Our survey drone's camera tray has an opening that is bigger than the camera's cradle, so that other cameras can be fitted later. This piece fills the difference for the present cradle.

Datum: centre of the opening, underside of the tray. The tray is 8 mm thick and its opening is 156 x 99 mm with 1.5 mm corners. It has pilot holes in its top face at (±55, ±54) for 2.9 mm thread-forming screws. The cradle's body is 137 x 81 mm and 11 mm deep. It drops in from above, hangs by a 3 mm roof 155 mm wide, and is held by 2.9 x 9.5 mm screws at (±73.2, ±28). Nothing may stand below the tray.

Take 30 N downward for a landing at 3 g. Customers will redraw this piece for their own cameras. We make 60 a year.

Since customers will redraw it, I print it in PETG: a new camera then costs a file and no tool. It prints on its flange, without supports.

The body is a ring of 155 x 98 mm outside, 0.5 mm clear of the tray all round, with a 138 x 82 mm opening that gives the cradle the same clearance. It is 8 mm deep and ends level with the tray's underside. A chamfer on the lower edge helps it into the opening.

A 3 mm flange extends 9.5 mm beyond the body at front and back and lies on the tray, so the landing load goes into the tray by contact and the screws only hold the frame down. The flange has four 3.2 mm holes. Together, 8 + 3 = 11 mm matches the cradle's depth.

The side bars are 8.5 mm wide. The cradle's pilot holes, 2.5 mm across and 8 mm deep, sit in the middle of them with about 3 mm of plastic on each side.

The model, in CadQuery:

```python
"""Inner frame. The centre of the tray's opening lies at x = 0, y = -10; z = 0 is the tray's underside."""

import cadquery as cq

M3_CLEAR = 3.2
PILOT_29 = 2.5
LEAD_IN = 0.4
TRAY_T = 8
FRAME_Y, FRAME_SIZE, CRADLE_SIZE, NEST_GAP, FLANGE_T = -10, (156, 99), (138, 82), 0.5, 3
FRAME_SCREWS = [(x, FRAME_Y + y) for x in (-55, 55) for y in (-54, 54)]
CRADLE_SCREWS = [(x, FRAME_Y + y) for x in (-73.2, 73.2) for y in (-28, 28)]

width, length = (size - 2 * NEST_GAP for size in FRAME_SIZE)
frame = (
    cq.Workplane("XY", origin=(0, FRAME_Y, 0))
    .rect(width, length)
    .extrude(TRAY_T)
    .edges("|Z")
    .fillet(1.5)
    .faces("<Z")
    .edges()
    .chamfer(LEAD_IN)
)
# flange on the tray
flange = (
    cq.Workplane("XY", origin=(0, FRAME_Y, TRAY_T))
    .rect(width, length + 19)
    .extrude(FLANGE_T)
    .edges("|Z")
    .fillet(3)
)
opening = (
    cq.Workplane("XY", origin=(0, FRAME_Y, 0))
    .rect(*CRADLE_SIZE)
    .extrude(TRAY_T + FLANGE_T)
    .edges("|Z")
    .fillet(1.5)
)

result = (
    frame.union(flange)
    .cut(opening)
    .copyWorkplane(cq.Workplane("XY", origin=(0, 0, TRAY_T + FLANGE_T)))
    .pushPoints(FRAME_SCREWS)
    .hole(M3_CLEAR)
    .pushPoints(CRADLE_SCREWS)
    .hole(PILOT_29, 8)
)
```
